This is the upper longitudinal member in the trunk of a moving display figure, 20 a year, and all positions run rearward from its front end. Three upright 40 mm square struts meet it from below at 380, 960 and 1,560; pairs of 10 mm cage hoops join its sides at 30, 200, 480, 690, 1,070, 1,380 and 1,595; four 6 mm flank brackets meet its sides at 745 and 1,015; and an 8 mm bearing plate laps 50 under its front end to hold the neck's upper bearing 120 ahead of it. With a hand on the snout, that bearing pulls 1.1 kN forward at 43 below the member's middle, and may also press 440 N down and 300 N sideways.

Everything joins this member at right angles, so a straight box tube with flat sides suits it: the plate lies under it, the struts butt against it and the hoops lie along its flanks. I saw S235 tube, 40 × 40 × 2, square at both ends. Its width matches the struts.

The front overhang decides the section. From the bearing to the first strut's face is 120 + 360 = 480 mm. The downward load gives 440 N × 0.48 m = 211 Nm, and the pull below the middle takes off 1.1 kN × 0.043 m = 47 Nm. With a section modulus of 3.5 cm³ the remaining 164 Nm is 47 MPa. The side load adds 300 N × 0.48 m = 144 Nm, or 41 MPa. With 4 MPa from the pull itself they make 92 MPa, about 40% of yield.

The length is 1,610 mm, so the tube runs 15 mm past the last hoop and leaves room for its weld. There are no holes; all neighbours are welded on.

The model, in CadQuery:

```python
"""Spine."""

import cadquery as cq

FRAME_TUBE = (40, 40, 2)
FRAME_FRONT = 0
TRUNK_HOOPS = (30, 200, 480, 690, 1070, 1380, 1595)
OVERHANG = 15
LENGTH = TRUNK_HOOPS[-1] + OVERHANG - FRAME_FRONT  # along z; both ends are square

width, height, wall = FRAME_TUBE
bore = (
    cq.Workplane("XY")
    .rect(width - 2 * wall, height - 2 * wall)
    .extrude(LENGTH)
    .edges("|Z")
    .fillet(wall)
)
result = (
    cq.Workplane("XY")
    .rect(width, height)
    .extrude(LENGTH)
    .edges("|Z")
    .fillet(2 * wall)
    .cut(bore)
)
```
